The right pedal of a bicycle turns on this spindle, which screws into the crank. Distances are outward from the crank's face.

The crank has a right-hand 9/16 inch x 20 hole, 16 mm deep. The pedal body carries two flanged polymer bushes with 12 mm bores. The flange faces are at 8.2 and 84.2 mm, and the body must spin freely between its stops. An M8 self-locking nut, 9.2 mm high, on a 1.6 mm washer keeps the pedal on.

A mechanic tightens the spindle with an open spanner in the space between crank and pedal. A rider may stand with 1,000 N anywhere on the pedal, at worst on its outer edge at 83 mm. Water and grit get in. We make 20,000 a year of this hand.

Two sections are about equally weak: the relief behind the crank thread, 12.4 mm across, and the inner end of the journal. With the rider on the outer edge they see 1,000 x 85.3/187 mm³ = 456 MPa and 1,000 x 75/164 mm³ = 457 MPa, so the spindle is 42CrMo4, hardened after turning.

Those sums are for smooth bars. A sharp corner where either section meets the hexagon would at least double the stress there, to over 900 MPa. That is about the yield strength of 42CrMo4, hardened and tempered, so the spindle could crack there and drop a standing rider. Both ends of the relief therefore have a 0.8 mm radius, and I ask the crank's designer for a 90° countersink 14.5 mm across at the mouth of the hole to clear it. At the journal, a groove of 0.8 mm radius is turned into the hexagon's outer face, close round the journal, where it clears the bush. The peak is then about 1.9 x 1,000 x 75.8/164 = 880 MPa, only just under yield, so a fatigue test must still follow.

I start from 17 mm hexagon bar. Left unturned for 8 mm next to the crank, the bar itself gives the spanner flats, with no milling. Its outer face is also the pedal's inner stop, 0.2 mm from the bush flange.

The journal is 11.86 mm, which gives the bushes 0.14 mm of running play. It ends in a shoulder at 84.4 mm. The washer is clamped against that shoulder and not against the bush, so the nut can be fully tight while the pedal still turns with 0.2 mm of end play on each side.

The M8 end is 12 mm long, enough for washer and nut.

CAD program (FreeCAD, mm):

```python
"""Right pedal spindle."""

from math import cos, pi, radians, sin

import FreeCAD as App
import Part
from FreeCAD import Vector

PEDAL_THREAD = 14.29
PEDAL_W = 74
PEDAL_START = 9.2
PEDAL_AXLE_D = 12
BUSH_PLAY = 0.14

PEDAL_END = PEDAL_START + PEDAL_W + 1.2
PEDAL_STUD = [(PEDAL_THREAD / 2 - 0.8, -16), (PEDAL_THREAD / 2, -15.2), (PEDAL_THREAD / 2, -3.2), (6.2, -2.3), (6.2, 0)]
PEDAL_JOURNAL = [((PEDAL_AXLE_D - BUSH_PLAY) / 2, PEDAL_START - 1.2), ((PEDAL_AXLE_D - BUSH_PLAY) / 2, PEDAL_END), (3.2, PEDAL_END), (3.2, PEDAL_END + 2), (4, PEDAL_END + 2.8),
                 (4, PEDAL_END + 11.2), (3.2, PEDAL_END + 12)]
PEDAL_AF = 17
CORNER_R = 0.8  # at both ends of the relief, and of the groove round the journal

profile = [(0, PEDAL_STUD[0][1]), *PEDAL_STUD, *PEDAL_JOURNAL, (0, PEDAL_JOURNAL[-1][1])]
points = [Vector(r, 0, z) for r, z in profile]
piece = Part.Face(Part.makePolygon(points + points[:1])).revolve(Vector(0, 0, 0), Vector(0, 0, 1), 360)

hex_r = PEDAL_AF / cos(pi / 6) / 2
corners = [Vector(hex_r * cos(radians(a)), hex_r * sin(radians(a)), 0) for a in range(0, 360, 60)]
hexagon = Part.Face(Part.makePolygon(corners + corners[:1])).extrude(Vector(0, 0, PEDAL_JOURNAL[0][1]))

# The groove lies in the hexagon's outer face, so that its radius clears the bush
journal_r, face = PEDAL_JOURNAL[0]
inner = Vector(journal_r, 0, face)
bottom = Vector(journal_r + CORNER_R, 0, face - CORNER_R)
outer = Vector(journal_r + 2 * CORNER_R, 0, face)
groove_wire = Part.Wire([Part.Arc(inner, bottom, outer).toShape(), Part.LineSegment(outer, inner).toShape()])
groove = Part.Face(groove_wire).revolve(Vector(0, 0, 0), Vector(0, 0, 1), 360)

body = piece.fuse(hexagon).removeSplitter()
relief_box = App.BoundBox(-1, -1, -3, 1, 1, 1)  # finds the two circles by their centres
relief_ends = [e for e in body.Edges if relief_box.isInside(e.CenterOfMass)]

result = body.makeFillet(CORNER_R, relief_ends).cut(groove)
Part.show(result)
```
